- Six of these hold a plastic dome above the roof plate of a drone, 1,200 a year.
- Underneath: the 1.5 mm roof plate, with a 3.4 mm hole, and below it a pillar with an M3 thread 8 mm deep. The post also clamps the plate to that pillar.
- On top: the dome's flange, 1.2 mm thick, 12 mm above the plate so that leads can pass under it. An M3 x 6 screw comes down through it.
- The dome is taken off for service, and the post must stay put when its screw is undone.
- Load: the light dome, wind and handling. Outdoors.

The post must clamp a plate below and take a screw above, so it gets a stud at one end and a thread at the other. Hexagon bar in 6061, 5.5 mm across flats, needs no milling. An ordinary M3 spanner tightens the post, and holds it while the dome screw is undone.

The body is 12 mm long, the height asked for. The stud is 7 mm long. Its first 1.5 mm is a relief of 2.2 mm diameter, which lies in the plate's thickness, so the shoulder seats fully. The other 5.5 mm enters the pillar's 8 mm thread without reaching its end.

The top thread is 6.5 mm deep. The dome screw reaches 6 - 1.2 = 4.8 mm into it and can't bottom before it grips the flange. Lathe work suits this shape: a blank sawn from the bar gets its stud at one end, and is drilled and tapped at the other.

CAD program (build123d, mm):

```python
"""Dome post."""

from build123d import *

M3 = 3
SHORT_TAP = 6.5
LEAD_IN = 0.4
STUD_RELIEF = (2.2, 1.5)
POST_H = 12
POST_FLATS = 5.5
POST_STUD = 7


def half_section(points):
    """The half section (radius, z) of a turned piece."""
    with BuildSketch(Plane.XZ) as section_:
        Polygon(*points, align=None)
    return section_.sketch


def stud_outline(base, length, way=1):
    """An M3 stud with its relief and tip chamfer, as (radius, z), from its shoulder to the axis."""
    neck, width = STUD_RELIEF[0] / 2, STUD_RELIEF[1]
    return [(r, base + way * z) for r, z in ((neck, 0), (neck, width), (M3 / 2, width), (M3 / 2, length - LEAD_IN), (neck, length), (0, length))]


with BuildPart() as post:
    with BuildSketch():
        RegularPolygon(POST_FLATS / 2, 6, major_radius=False)
    extrude(amount=POST_H)
    revolve(half_section([(0, 0), *stud_outline(0, POST_STUD, -1)]), Axis.Z)
    with Locations((0, 0, POST_H)):
        Hole(M3 / 2, SHORT_TAP)

result = post.part
```
